Each of our lifting screws is turned by a gear on its lower end. We need that gear, 800 a year.

Heights count from the lower face of the ball bearing just above it; down is negative. The bearing's inner ring is 27 mm outside and its outer ring must not be touched. The shaft is 17 mm, from a shoulder at −0.3 down to its end at −27, with an M6 thread in that end and a 37 mm washer for clamping. A 5 x 5 x 20 key lies between −4 and −24.

The driving gear has 144 teeth of module 2, 20° pressure angle, from −12 to −28, and its axis is 204 mm away. It meshes with several such gears at once.

Speed is 100 rpm. If one screw seizes, its gear may see 50 N m. If the screw is pulled up, the gear must stop it against the bearing.

Module 2 at 204 mm from a 144-tooth wheel leaves 60 teeth, 16 mm wide. I turn the blank from C45, hob it, broach the keyway and induction harden the teeth. They are cut 0.15 mm thin, so that small errors of centre distance don't bind the train.

The key is longer than the teeth are wide, so a 34 mm boss rises above them and makes the gear 27.7 mm long. At 50 N m the key's side presses with 50/0.0085 = 5.9 kN on about 15 x 2 mm, or 196 MPa, which C45 bears.

The boss tapers to 27 mm at its top. If the screw lifts, it meets only the inner ring, after 0.3 mm. At the bottom the gear stands 1 mm past the shaft's end, so the washer clamps the gear against the shoulder and not the shaft.

The part in build123d (millimetres):

```python
"""Screw gear. Its axis is z, up is +z, and z = 0 is the floor: the bearing's lower face, from which the brief counts, is at z = 89."""

import math
from build123d import *

SIDES = (-1, 1)
UP = (0, 0, 1)
KEYS = {14: (5, 2.3), 17: (5, 2.3), 19: (6, 2.8), 20: (6, 2.8)}  # DIN 6885, by the shaft: width, and depth in the hub


def polar(radius, angle):
    return (radius * math.cos(math.radians(angle)), radius * math.sin(math.radians(angle)))


GROUND_GAP = 25
SEAT_PLATE_T = 8
BASE_TOP = GROUND_GAP + SEAT_PLATE_T
RAIL_H = 40
RAIL_TOP = BASE_TOP + RAIL_H
PAD_T = 15
LIFT_BASE_Z = RAIL_TOP + PAD_T
MODULE = 2
GEAR_TEETH = 60
GEAR_Z = 61
GEAR_W = 16
GEAR_BORE = 17
SCREW_BEARING_Z, END_FLOAT = LIFT_BASE_Z + 1, 0.3
RING_MODULE = 2.5
BACKLASH = {MODULE: 0.15, RING_MODULE: 0.08}  # off each wheel's teeth


def turned(points):
    """Half section (radius, z) of a round piece."""
    with BuildSketch(Plane.XZ) as half:
        Polygon(*points, align=None)
    return half.sketch


def gear_outline(module, teeth, z):
    """Involute teeth, 20 degrees, one of them on +x."""
    pitch_r, pressure = module * teeth / 2, math.radians(20)
    base_r, tip_r, root_r = pitch_r * math.cos(pressure), pitch_r + module, pitch_r - 1.25 * module
    involute = lambda r: math.tan(a := math.acos(min(base_r / r, 1))) - a
    half = lambda r: math.degrees((math.pi * module / 2 - BACKLASH[module]) / (2 * pitch_r) + involute(pitch_r) - involute(r))
    form_r = max(base_r + 0.1 * module, pitch_r - module)
    radii, step = (form_r, (form_r + tip_r) / 2, tip_r), 360 / teeth
    foot = half(form_r) + math.degrees(0.15 * module / root_r)
    edges = []
    for angle in (k * step for k in range(teeth)):
        rising, falling = ([polar(r, angle + side * half(r)) for r in radii] for side in SIDES)
        edges += [Edge.make_line(polar(root_r, angle - foot), rising[0]), Edge.make_three_point_arc(*rising), Edge.make_line(rising[2], falling[2]), Edge.make_three_point_arc(*falling[::-1]),
                  Edge.make_line(falling[0], polar(root_r, angle + foot)), Edge.make_line(polar(root_r, angle + foot), polar(root_r, angle + step - foot))]
    return Pos(0, 0, z) * Face(Wire(edges))


def solid_of(outside, inside=None):
    """Half section from the outer and inner profiles, each listed with z rising."""
    return turned([*outside, *(inside[::-1] if inside else [(0, outside[-1][1]), (0, outside[0][1])])])


GEAR_TOP = SCREW_BEARING_Z - END_FLOAT


def tip_radius(module, teeth):
    return module * (teeth / 2 + 1)


def plain_bore(d, bottom, top):
    return [(d / 2 + 0.5, bottom), (d / 2, bottom + 0.5), (d / 2, top - 0.5), (d / 2 + 0.5, top)]


GEAR_OUTSIDE = [(tip_radius(MODULE, GEAR_TEETH), GEAR_Z), (tip_radius(MODULE, GEAR_TEETH), GEAR_Z + GEAR_W), (17, GEAR_Z + GEAR_W), (17, GEAR_TOP - 3.5), (13.5, GEAR_TOP)]
GEAR_INSIDE = plain_bore(GEAR_BORE, GEAR_Z, GEAR_TOP)
module = MODULE
teeth = GEAR_TEETH
z = GEAR_Z
width = GEAR_W
outside = GEAR_OUTSIDE
inside = GEAR_INSIDE
keyed = GEAR_BORE

with BuildPart() as wheel:
    revolve(solid_of([(min(r, module * (teeth / 2 - 2)), height) for r, height in outside]), Axis.Z)
    extrude(gear_outline(module, teeth, z), width, dir=UP)
    revolve(solid_of(inside), Axis.Z, mode=Mode.SUBTRACT)
    if keyed:
        Box(keyed / 2 + KEYS[keyed][1], KEYS[keyed][0] + 0.04, 400, align=(Align.MIN, Align.CENTER, Align.CENTER), mode=Mode.SUBTRACT)

result = wheel.part
```
